A soldering head hangs from a shaft-clamping block by a separate hanger behind it. One of these parts on each side ties the two together and squares them.

- Block and hanger have flush side faces, 14 mm high where they meet, 24.5 mm behind the shaft axis. The hanger's lower edge there is rounded to 3 mm.
- M3 threads in the block: 7.5 and 18.5 mm behind the axis. In the hanger: 36.5 mm. All are at mid-height.
- The screws carry lock washers 5.6 mm across.
- Worst load: 2.4 N m of pitch at the joint. Two screws between block and hanger carry it, but this part must still hold if they work loose.
- It must not stand above or below the side faces.
- Indoor use near flux fumes; 1,600 a year.

Three holes in line and two flush faces call for a flat bar, so it is laser-cut from 2.5 mm S235 and nickel plated against the fumes. No bend or thread is needed, and the same piece fits both sides.

It is 14 mm wide, the full height of the joint, and 39 mm long. The holes lie 5, 16 and 34 mm from one end. At 3.4 mm they give the M3 screws 0.2 mm all round, so hole tolerances do not fight the squaring, which comes from the flat faces.

If the other screws work loose, the hanger tips on its lower edge. The 3 mm round there leaves a lever of 7 - 3 = 4 mm to its strap screws, and each strap is pulled with 2,400 / (2 x 4) = 300 N. Through a hole 26.5 mm² remain, so that is about 11.3 MPa. The corners are rounded to 1.25 mm.

The model, in FreeCAD:

```python
"""Side strap. Origin at mid-height of the front end, 2.5 mm behind the shaft axis; x runs back to the hanger."""

import FreeCAD as App
import Part
from FreeCAD import Vector

CLEAR = {2: 2.4, 2.5: 2.9, 3: 3.4, 4: 4.5}
STRAP_L, STRAP_W, STRAP_T, STRAP_FRONT = 39, 14, 2.5, 2.5
STRAP_SCREWS = (7.5, 18.5, 36.5)
STRAP_HOLES = [(y - STRAP_FRONT, 0) for y in STRAP_SCREWS]

blank = Part.makeBox(STRAP_L, STRAP_W, STRAP_T, Vector(0, -STRAP_W / 2, 0))
corners = [e for e in blank.Edges if abs(e.CenterOfMass.z - STRAP_T / 2) < 1e-6]
part = blank.makeFillet(STRAP_T / 2, corners)
for x, y in STRAP_HOLES:
    part = part.cut(Part.makeCylinder(CLEAR[3] / 2, STRAP_T + 2, Vector(x, y, -1)))

result = part
Part.show(result)
```
